The left half of a small drone's elevator swings 25° up and down behind the tailplane, driven only through a 6 mm carbon shaft that it shares with the right half. Along that shaft it lies between two bush flanges, 18 mm and 311 mm from the aircraft's centre; the inner one locates it, and the outer one moves inward by about 0.03 mm for each degree of cooling from 20 down to −10 °C, while the shaft keeps its length. The tailplane's rear wall stands 6.8 mm ahead of the shaft's axis and is 11.6 mm high, and the neighbouring trailing edges lie 61 mm behind the axis at the root and 44 mm at the tip. A stalled servo can twist the shaft with 1.08 N·m. Thirty are needed each year.

Cold sets the length. From 20 to −10 °C the outer flange comes in by 0.9 mm, so the elevator is 290.7 mm long: 0.3 mm of play at the root, where it is located, and 2 mm at the tip. In frost about 0.8 mm is left, even with the root play taken up.

The nose is round about the shaft, with a 5.5 mm radius. It keeps the same 1.3 mm gap to the tailplane's wall at every angle and nearly matches its height. From there flat sides run to a 1.2 mm trailing edge, which follows the taper from root to tip.

To keep mass behind the hinge low, it is hollow with a 0.8 mm skin. Four ribs, each 4 mm thick, hold the shape and are bonded to the shaft in a 6.3 mm bore. Their glue area is 4 × 4 × π × 6 = 300 mm², so even 1.08 N·m gives only 1.2 MPa. PA12 powder printing makes the closed hollow, and a 4.2 mm hole along its length lets the powder out.

The part in CadQuery (millimetres):

```python
"""Left elevator."""

import cadquery as cq

BOND = 0.3
ARM_X = -19
HINGE_R = 5.5
TAIL_EDGE = 0.6
TAIL_SHELL = 0.8
TAILPLANE = dict(x=(17, 312), trail=(61, 44), servo=54)
SHAFT_D, BUSH = 6, (8, 6, 12, 1)  # bush: outside, length, flange and its thickness
END_PLAY = 0.3  # set with a shim when the elevator halves are bonded
TIP_PLAY = 2  # at the elevator's tips: in frost the tailplane shrinks, and the carbon shaft doesn't


def along_x(d, x0, x1, y=0, z=0):
    return cq.Workplane("YZ", origin=(x0, y, z)).circle(d / 2).extrude(x1 - x0)


def tapered(panel, key, x):
    (x0, x1), (a, b) = panel["x"], panel[key]
    return a + (b - a) * (x - x0) / (x1 - x0)


def control_section(x, trail, inset):
    r, edge = HINGE_R - inset, 0.4 if inset else TAIL_EDGE
    end = trail * (r - edge) / (HINGE_R - TAIL_EDGE)
    return (
        cq.Workplane("YZ", origin=(x, 0, 0))
        .moveTo(0, r)
        .threePointArc((-r, 0), (0, -r))
        .lineTo(end, -edge)
        .lineTo(end, edge)
        .close()
        .val()
    )


def make_control_surface(panel, x0, x1):
    """A hollow elevator half or rudder, with a rib at each end and two between."""

    def body(a, b, inset):
        sections = [control_section(x, tapered(panel, "trail", x), inset) for x in (a, b)]
        return cq.Workplane(obj=cq.Solid.makeLoft(sections, True))

    horn_x = panel["servo"] + ARM_X
    ribs = [x0 + 2, horn_x, (horn_x + x1) / 2, x1 - 2]
    surface = body(x0, x1, 0)
    for a, b in zip(ribs, ribs[1:]):
        surface = surface.cut(body(a + 2, b - 2, TAIL_SHELL))
    # shaft; way out for the powder
    return surface.cut(along_x(SHAFT_D + BOND, x0, x1)).cut(along_x(4.2, x0, x1, 8))


ELEVATOR_X = (TAILPLANE["x"][0] + BUSH[3] + END_PLAY, TAILPLANE["x"][1] - BUSH[3] - TIP_PLAY)

result = make_control_surface(TAILPLANE, *ELEVATOR_X)
```
